- Two of these guide a cable hood onto a motor's plugs before the contacts meet.
- Datum: the face of the aluminium pedestal that they stand on. Each gets an M4 thread there, 9.5 mm deep, under a 0.5 mm shim ring of 4 x 8 mm.
- A plug plate surrounds each pin, with a 9.5 mm hole and its top face at 2.5 mm.
- The hood's sockets take 3 mm pins that stand 12 mm above that plate.
- A clumsy fitter can push 50 N sideways at the tip.
- They are fitted after the plate, from above, with hand tools, and meet oil mist and repeated plugging.
- 3,000 a year.

Repeated plugging wears a soft pin, and oil mist rusts plain steel, so the pin is hardened 420 stainless, turned in one piece with its stud.

Above the shim it stands 14 mm, which puts the tip 12 mm over the plate. The tip has a 0.3 mm chamfer to find the socket. A collar 8 mm wide and 1.2 mm thick seats on the shim, inside the plate's hole and below its top face, so the plate can't tilt the pin.

The M4 stud is 8 mm long. A relief, 3 mm in diameter and 2 mm long, lets the collar seat fully. Even if the collar carried nothing, a 50 N push would give 50 × 16 / 2.65 = 300 MPa there, which hardened 420 stands easily.

Only the tip is reachable once the plate is on, so a slot 0.8 mm wide and 1.5 mm deep takes a screwdriver.

The part in CadQuery (millimetres):

```python
"""Guide pin. z = 0 is the collar's seat on the shim, 0.5 mm above the pedestal's face."""

import cadquery as cq

PITCH = {2.5: 0.45, 3: 0.5, 4: 0.7, 5: 0.8, 10: 1.5}
PLATE_M = 4
GUIDE_PIN_D = 3
GUIDE_PIN_H = 14
GUIDE_COLLAR_D, GUIDE_COLLAR_T, GUIDE_STUD_L, GUIDE_RELIEF, GUIDE_SLOT = 8, 1.2, 8, (3, 2), (0.8, 1.5)


def section(points):
    """Half section of a turned shape, from corners (diameter, z)."""
    return cq.Workplane("XZ").polyline([(d / 2, z) for d, z in points]).close()


GUIDE_HEAD = [(GUIDE_PIN_D - 0.6, GUIDE_PIN_H), (GUIDE_PIN_D, GUIDE_PIN_H - 0.3), (GUIDE_PIN_D, GUIDE_COLLAR_T), (GUIDE_COLLAR_D, GUIDE_COLLAR_T)]
GUIDE_STUD = [
    (PLATE_M - 2 * PITCH[PLATE_M], -GUIDE_STUD_L),
    (PLATE_M, -GUIDE_STUD_L + PITCH[PLATE_M]),
    (PLATE_M, -GUIDE_RELIEF[1]),
    (GUIDE_RELIEF[0], -GUIDE_RELIEF[1]),
    (GUIDE_RELIEF[0], 0),
    (GUIDE_COLLAR_D, 0),
]

pin = section([(0, -GUIDE_STUD_L), *GUIDE_STUD, *GUIDE_HEAD[::-1], (0, GUIDE_PIN_H)]).revolve(360, (0, 0, 0), (0, 1, 0))
slot = cq.Workplane("XY", origin=(0, 0, GUIDE_PIN_H)).rect(GUIDE_COLLAR_D, GUIDE_SLOT[0]).extrude(-GUIDE_SLOT[1])

result = pin.cut(slot)
```
